Two of these pieces close round the head of a 1 t hoist's hook and join it to the load chain, while the hook stays free to swivel. The datum is the axis of a 7.1 mm pin that holds the chain's last link; the link has 6 mm wire, 18 mm pitch and 20 mm width and stands in the joint plane, with the next link at right angles above. The hook's 14 mm shank comes up from below into a 22 mm head, which lies between 16 and 25.5 mm under the pin and is coned 20 degrees on both faces, with its edges rounded to 1.5 mm. The proof load is 12.5 kN, straight down. The block gets knocked about in use. With two in each hoist, 4,000 are made a year.

Shock and a compact load path call for a forging: 42CrMo4, drop forged with 7 degrees of draft from the joint plane, then quenched and tempered. Both halves are the same, so one die serves.

Each half has a pocket 3.6 mm deep for the link, a spherical hollow for the next one, and a socket that follows the hook's head with 0.7 mm of play. Below the head is a lip nearly 7 mm thick. After the rounded edges, the head bears on a ring of about 78 mm², or 160 MPa at proof.

The cone also wedges the halves apart, with about 12.5 × tan 20° / π = 1.4 kN. Flat ears, 4 mm thick, therefore take four 4 mm rivets, two of them 20 mm below the pin, near the head. The pin's hole is reamed to 7.2 mm, with 8.4 mm of wall beside the link. Outer edges are rounded against knocks.

The part in CadQuery (millimetres):

```python
"""Holder half."""

import math
import cadquery as cq

RIVET_HOLES = {3: 3.1, 4: 4.1}
LOAD_CHAIN = (6, 18, 20)
LINK_PIN, CHAIN_PIN_HOLE = 7.1, 7.2  # EN 818-7 leaves 7.2 inside a link
BOWL_DROP = 76
FORGE_DRAFT = 7
SHANK_D = 14
HEAD_D = 22
HEAD_AT = (50.5, 60)
HEAD_CONE = 20
HOLDER_EARS, HOLDER_T, HOLDER_RIVETS = [(13, 13), (27.5, 4), (27.5, -26.5), (12, -28)], 4, [(x, y) for x in (-20.5, 20.5) for y in (-3, -20)]
HOLDER_BLOCK, HOLDER_BARREL, SOCKET_PLAY = (32, 13.5, -14, 12), (32, -9, -32, 14.5), 0.7


def hook_head(play, drop):
    """Half the outline of the head that the hook swivels on; its cones are the draft."""
    slope, (under, top), r = math.tan(math.radians(HEAD_CONE)), HEAD_AT, HEAD_D / 2 + play
    return [(SHANK_D / 2 + play, under + play * slope - drop), (r, under + (r - SHANK_D / 2) * slope - drop), (r, top + 2 * play - r * slope - drop), (0, top + 2 * play - drop)]


def holder_block(width, top, bottom, height):
    return (
        cq.Workplane("XY")
        .center(0, (top + bottom) / 2)
        .rect(width, top - bottom)
        .extrude(height, taper=FORGE_DRAFT)
        .faces(">Z").edges("|Y").chamfer(4.3)
        .edges("not <Z").fillet(1.5)
    )


def holder_outside():
    outline = HOLDER_EARS[::-1] + [(-x, y) for x, y in HOLDER_EARS]
    ears = cq.Sketch().polygon(outline + outline[:1]).vertices().fillet(5)
    half = (
        cq.Workplane("XY")
        .placeSketch(ears)
        .extrude(HOLDER_T, taper=FORGE_DRAFT)
        .faces(">Z").edges().fillet(1.2)
        .union(holder_block(*HOLDER_BLOCK))
        .union(holder_block(*HOLDER_BARREL))
    )
    # the corners between the ears and the body
    return (
        half.edges("|Y")
        .filter(lambda e: abs(e.Center().z - HOLDER_T) < 0.01 and abs(e.Center().x) < HOLDER_BLOCK[0] / 2)
        .fillet(2)
    )


def holder_forging():
    wire, pitch, width = LOAD_CHAIN

    # for the hook's head
    outline = [(0, -40), (SHANK_D / 2 + SOCKET_PLAY, -40), *hook_head(SOCKET_PLAY, BOWL_DROP), (0, -40)]
    profile = (
        cq.Sketch()
        .polygon(outline)
        .vertices(cq.selectors.BoxSelector((1, -39, -1), (HEAD_D, 0, 1)))
        .fillet(1.5)
    )
    socket = cq.Workplane("XY").placeSketch(profile).revolve(360, (0, 0, 0), (0, 1, 0))

    # for the last link
    pocket = (
        cq.Workplane("XY")
        .center(0, pitch / 2)
        .slot2D(pitch + 2 * wire + 10, width + 2, 90)
        .extrude(wire / 2 + 0.6, taper=FORGE_DRAFT)
        .faces(">Z").edges().fillet(2)
    )

    # room for the next link
    next_link = cq.Workplane("XY", origin=(0, pitch + 1 - (LINK_PIN - wire) / 2, 0)).sphere(width / 2 + 0.6)

    return holder_outside().cut(socket).cut(pocket).cut(next_link)


def make_holder_half():
    holes = (
        cq.Workplane("XY")
        .circle(CHAIN_PIN_HOLE / 2)
        .pushPoints(HOLDER_RIVETS)
        .circle(RIVET_HOLES[4] / 2)
        .extrude(HOLDER_BARREL[3] + 1)
    )
    return holder_forging().cut(holes)


result = make_holder_half()
```
